Loose rice and drops fall through the front of a sushi machine, and this part catches them. Staff pull it out forwards, empty it and wash it every night.

Datum: the machine's centre line, its nose plane (y = 0, rearwards positive) and the top of the base plate (z = 0).
- It slides on the base plate between two plastic strips, whose inner faces are at x = ±106 and which are 11 mm high.
- A wall at y = 175 stops it.
- Its front should be flush with the cover above it, at y = -3. That cover's lower edge is at z = 12.
- Moving parts behind the cover come down to z = 14.
- A finger bar, 60 wide, 4 thick and 8 deep, hangs beneath it at y = 20 to 24, in a notch in the base.

Expect up to 0.2 kg of spill a day, with vinegar and salt. 500 a year.

A shallow folded tray fits this slot. I make it of 1 mm stainless 304, laser cut, folded, welded and polished, because it is washed daily and meets vinegar.

The outside is 211.4 mm wide, which leaves 0.3 mm a side between the strips. It runs from y = -3 to 175, so the rear rim meets the wall just as the front comes flush. The rims are 10 mm high: 2 mm under the cover's edge and 4 mm under the moving parts. Inside, 209.4 x 176 x 9 mm gives 0.33 litre, enough for the day's spill.

All four rims bend up from one blank with a 1 mm inside radius, which wipes clean. At each corner they meet in a mitre that runs through the bends, welded tight and polished flush, so the tray holds the drops as well as the crumbs. Rims that stop short of each other would save the welding, but leave a slit of just under 3 mm at each corner, from the floor up: the drops would run out there, with their vinegar and salt, onto the base plate. The flat underside takes the finger bar by welding.

CAD program (CadQuery, mm):

```python
"""Crumb tray."""

import cadquery as cq

SHELL_T = 3
WELL_Y = 175
TRAY_W = 211.4
TRAY_H = 10
TRAY_T = 1


def tray_body(wall=0):
    """The tray's outside, or the room inside its wall. The bends meet in a mitre at each corner, where the rims are welded tight."""
    return (
        cq.Workplane("XY", origin=(0, (WELL_Y - SHELL_T) / 2, wall))
        .box(TRAY_W - 2 * wall, WELL_Y + SHELL_T - 2 * wall, TRAY_H, centered=(True, True, False))
        .faces("<Z")
        .edges()
        .fillet(2 * TRAY_T - wall)
    )


result = tray_body().cut(tray_body(TRAY_T))
```
